A balancing robot carries a glass touch panel on which a 25 mm steel ball rolls. Design the frame that joins panel and body. Datum: middle of the frame's underside, z up.

- Panel: 183 x 141 x 1.4 mm, centred, on 0.5 mm foam tape. The ball needs a low barrier at its edge.
- Body roof: flat, 103 x 80, at z 0. M2.5 screws come up at (±39, ±35) and reach z 3.4.
- The panel's ribbon, 5.5 wide, leaves the left end at y 3 and turns down at x -96.4. A clamp holds it there, with a 3 mm peg, 1.2 long, at (-96.4, -5) and an M2 screw at (-96.2, 11).
- A 0.8 mm circuit board hangs face down by an 8 x 8 tongue centred at (-58.5, -6.6). Its nut, 4.35 x 2, takes an M2 screw from below.
- Load: 20 N down on the middle of the front edge.
- Overall at most 215 x 170. Indoor use, 100 a year.

The panel sets the size: a pocket of 184 x 142 mm leaves 0.5 mm all round. The ledge is 4 mm high and the rim 7, so with tape and glass the rim stands 1.1 mm over the panel as the ball's barrier, except in a 7 mm gap at the ribbon. A gap of 20 mm, clear of the clamp, would let the ball roll off: 1.1 mm above the glass it is only 2 x √(12.5² - 11.4²) = 10 mm wide. The gap of 7 mm passes the ribbon and makes the ball climb 1.1 + √(12.5² - 3.5²) - 12.5 = 0.6 mm to get out. The rim's outer face, at x -94, clears the 4 mm head of the clamp's screw by 0.2 mm.

Four arms, 8 wide and 4 thick, run from the long sides to pads at the roof's corners. Under 20 N on the front edge two arms share the load, and the narrow section 34.5 mm away sees 10 x 34.5 / (8 x 4² / 6) = 16 MPa. PETG printed flat and solid carries that along its layers.

Printing on the underside makes the ledge and the board's rebate clean top faces. The rear left arm runs on to an ear that holds the board. A lug 5 mm out from the left edge gives the ribbon its slot and the clamp its seat. Through holes of 3.5 mm take threaded inserts for the body screws.

The part in CadQuery (millimetres):

```python
"""Top frame. Rim and ledge for the touch panel, on four arms that reach the body's corners."""

import math
import cadquery as cq

BODY_W = 80
FRAME_L, FRAME_W, FRAME_H, FRAME_BAR, LEDGE, FRAME_INNER_R = 188, 152, 7, 8, 4, 5
ARM_X, ARM_END, ARM_PAD, ARM_PAD_L = 48, 31.5, 10, 10
FRAME_SCREWS = [(s * 39, t * 35) for s in (-1, 1) for t in (-1, 1)]  # from inside the shell, so the panel stays in
FOOT_FROM = 35
PANEL = (183, 141, 1.4)  # 8 inch four-wire touch panel
PANEL_PLAY = 0.5
RIBBON_Y = 3
RIBBON_LUG, RIBBON_LUG_W, RIBBON_LUG_R = 5, 23, 1.5
RIBBON_SLOT_X, RIBBON_SLOT = -96.4, (2, 7)
LUG_TOP = 3.2
CLAMP_PITCH = 16
CLAMP_SCREW_AT = (0.2, CLAMP_PITCH / 2)  # from the ribbon's slot
PEG_D, PEG_L = 3, 1.2
EAR_X, EAR_FROM, EAR_TO, EAR_R = -65, -15, -3, 3  # ear of the left rear arm, for the panel board
PANEL_BOARD_T = 0.8
TONGUE_AT, TONGUE = (-58.5, -6.6), (8, 8)
SOLDER_NUT = (4.35, 2)
INSERT_WALL = 0.5
SIDES = (-1, 1)  # left, right
CORNERS = [(s, t) for s in SIDES for t in (-1, 1)]  # side; rear or front


def row(count, pitch):
    return [(k - (count - 1) / 2) * pitch for k in range(count)]


def corners(body, *places):
    return body.edges("|Z").filter(
        lambda e: any(math.dist((e.Center().x, e.Center().y), p) < 1e-3 for p in places)
    )


def plate(length, width, *places):
    return cq.Workplane("XY").pushPoints(places).rect(length, width).extrude(LEDGE)


def rounded_plate(length, width, radius, *places):
    return plate(length, width, *places).edges("|Z").fillet(radius)


def level(body, z):
    return body.copyWorkplane(cq.Workplane("XY", origin=(0, 0, z)))


inner_y = FRAME_W / 2 - FRAME_BAR
lug_ends = [RIBBON_Y + y for y in row(2, RIBBON_LUG_W)]
arm_side = -ARM_X - FRAME_BAR / 2

frame = plate(FRAME_L, FRAME_W, (0, 0)).cut(
    rounded_plate(FRAME_L - 2 * FRAME_BAR, 2 * inner_y, FRAME_INNER_R, (0, 0))
)
for s, t in CORNERS:
    frame = (
        frame
        .union(plate(FRAME_BAR, inner_y - ARM_END - ARM_PAD_L + 2, (s * ARM_X, t * (inner_y + ARM_END + ARM_PAD_L) / 2)))
        .union(rounded_plate(ARM_PAD, ARM_PAD_L, 0.9, (s * ARM_X, t * (ARM_END + ARM_PAD_L / 2))))
        .union(rounded_plate(  # foot on the roof
            ARM_X - FOOT_FROM, BODY_W / 2 - ARM_END, 0.9,
            (s * (ARM_X + FOOT_FROM) / 2, t * (ARM_END + BODY_W / 2) / 2),
        ))
    )
frame = corners(frame, *[(s * ARM_X + x, t * inner_y) for s, t in CORNERS for x in row(2, FRAME_BAR)]).fillet(2)

frame = (
    frame
    .union(plate(FRAME_BAR, ARM_END + EAR_TO, (-ARM_X, (EAR_TO - ARM_END) / 2)))
    .union(plate(arm_side - EAR_X, EAR_TO - EAR_FROM, ((EAR_X + arm_side) / 2, (EAR_FROM + EAR_TO) / 2)))
)
frame = corners(frame, (EAR_X, EAR_FROM), (arm_side, EAR_FROM)).fillet(EAR_R)

frame = frame.union(rounded_plate(2 * RIBBON_LUG, RIBBON_LUG_W, RIBBON_LUG_R, (-FRAME_L / 2, RIBBON_Y)))
frame = corners(frame, *[(-FRAME_L / 2, y) for y in lug_ends]).fillet(RIBBON_LUG_R)
frame = frame.cut(rounded_plate(*RIBBON_SLOT, 0.5, (RIBBON_SLOT_X, RIBBON_Y)))

rim = (
    cq.Workplane("XY", origin=(0, 0, LEDGE))
    .rect(FRAME_L, FRAME_W)
    .rect(PANEL[0] + 2 * PANEL_PLAY, PANEL[1] + 2 * PANEL_PLAY)
    .extrude(FRAME_H - LEDGE)
)
frame = frame.union(rim)
frame = level(frame, LEDGE).pushPoints(FRAME_SCREWS).hole(2.5 + 2 * INSERT_WALL)

# rebate for the panel board, and the seat of its nut
frame = frame.cut(
    cq.Workplane("XY", origin=(*TONGUE_AT, LEDGE - PANEL_BOARD_T))
    .box(TONGUE[0] + 0.4, TONGUE[1] + 0.4, PANEL_BOARD_T, centered=(True, True, False))
)
frame = level(frame, LEDGE).pushPoints([TONGUE_AT]).cboreHole(2.3, SOLDER_NUT[0] + 0.4, PANEL_BOARD_T + SOLDER_NUT[1])

# the clamp's seat, and the ribbon's way down to it, the only gap in the rim: the ball can't roll through
frame = frame.cut(
    cq.Workplane("XY", origin=(-FRAME_L / 2 - RIBBON_LUG, RIBBON_Y, LUG_TOP))
    .box(RIBBON_LUG, RIBBON_LUG_W + 2 * RIBBON_LUG_R, LEDGE, centered=(False, True, False))
).cut(
    cq.Workplane("XY", origin=(-FRAME_L / 2, RIBBON_Y, LUG_TOP))
    .box((FRAME_L - PANEL[0]) / 2, RIBBON_SLOT[1], LEDGE, centered=(False, True, False))
)
frame = (
    level(frame, LUG_TOP)
    .pushPoints([(RIBBON_SLOT_X + CLAMP_SCREW_AT[0], RIBBON_Y + CLAMP_SCREW_AT[1])])
    .hole(2 + 2 * INSERT_WALL)
)
frame = (
    level(frame, LUG_TOP)
    .pushPoints([(RIBBON_SLOT_X, RIBBON_Y - CLAMP_PITCH / 2)])
    .hole(PEG_D + 0.2, PEG_L + 0.4)
)

result = frame
```
